- Three leads run through a drone's folding arm, a tube of 42 mm bore. Their plugs sit just beyond its end and must take no pull from the leads. This part holds the leads there.
- Lead positions from the tube's axis (across, up): two power leads, 6.5 mm thick, at (±7, −10); one signal lead, 3 mm, at (0, −4).
- The plugs are already on when the part is fitted, and the power plug is 31 mm wide over its latches.
- Folding the arm takes up 30 mm of lead. More than 40 mm of slack lies further in, so the pull is light, but the motor shakes everything.
- Room: the last 15 mm of the tube.
- Damp, dusty air.
- 480 a year.

A 31 mm plug won't pass a 6.5 mm hole, so the grip has to open. A 1 mm slit runs from each hole to the rim, and the disc is wrapped round the finished leads and pushed into the tube.

It is 42.8 mm across for a 42 mm bore. That squeeze nearly closes the slits, presses the rubber on the leads and holds the disc by friction, with no screw or glue. The holes match the leads' diameters and keep at least 4 mm of rubber between them.

EPDM stays springy outdoors and damps the shaking. At 5 mm thick the disc fits easily in the last 15 mm of tube. The shape is the same right through, so it is cut from sheet by water jet. A die won't do: the 1 mm strip from each slit would jam between its blades in rubber 5 mm thick.

The model, in CadQuery:

```python
"""Cable grip. Pushed into the outer tube's end: it holds the leads, so that their plugs take no pull"""

import math
import cadquery as cq

TUBE_D, TUBE_WALL = 45, 1.5
GRIP_T = 5
GRIP_PRESS = 0.8
GRIP_SLIT = 1
POWER_LEAD = (6.5, 7, -10)
SIGNAL_LEAD = (3, 0, -4)
GRIP_HOLES = sorted({(d, s * y, z) for d, y, z in (POWER_LEAD, SIGNAL_LEAD) for s in (-1, 1)})


def grip_plan(bore, holes):
    """A slit runs from each hole to the rim, so that the grip goes round finished leads."""
    plan = cq.Sketch().circle((bore + GRIP_PRESS) / 2)
    for d, y, z in holes:
        angle = math.degrees(math.atan2(z, y)) if y else 90
        slit = cq.Location((y, z, 0), (0, 0, 1), angle) * cq.Location((bore / 2, 0, 0))
        plan = plan.push([(y, z)]).circle(d / 2, mode="s").reset()
        plan = plan.push([slit]).rect(bore, GRIP_SLIT, mode="s").reset()
    return plan


grip = cq.Workplane("XY").placeSketch(grip_plan(TUBE_D - 2 * TUBE_WALL, GRIP_HOLES)).extrude(GRIP_T)

result = grip
```
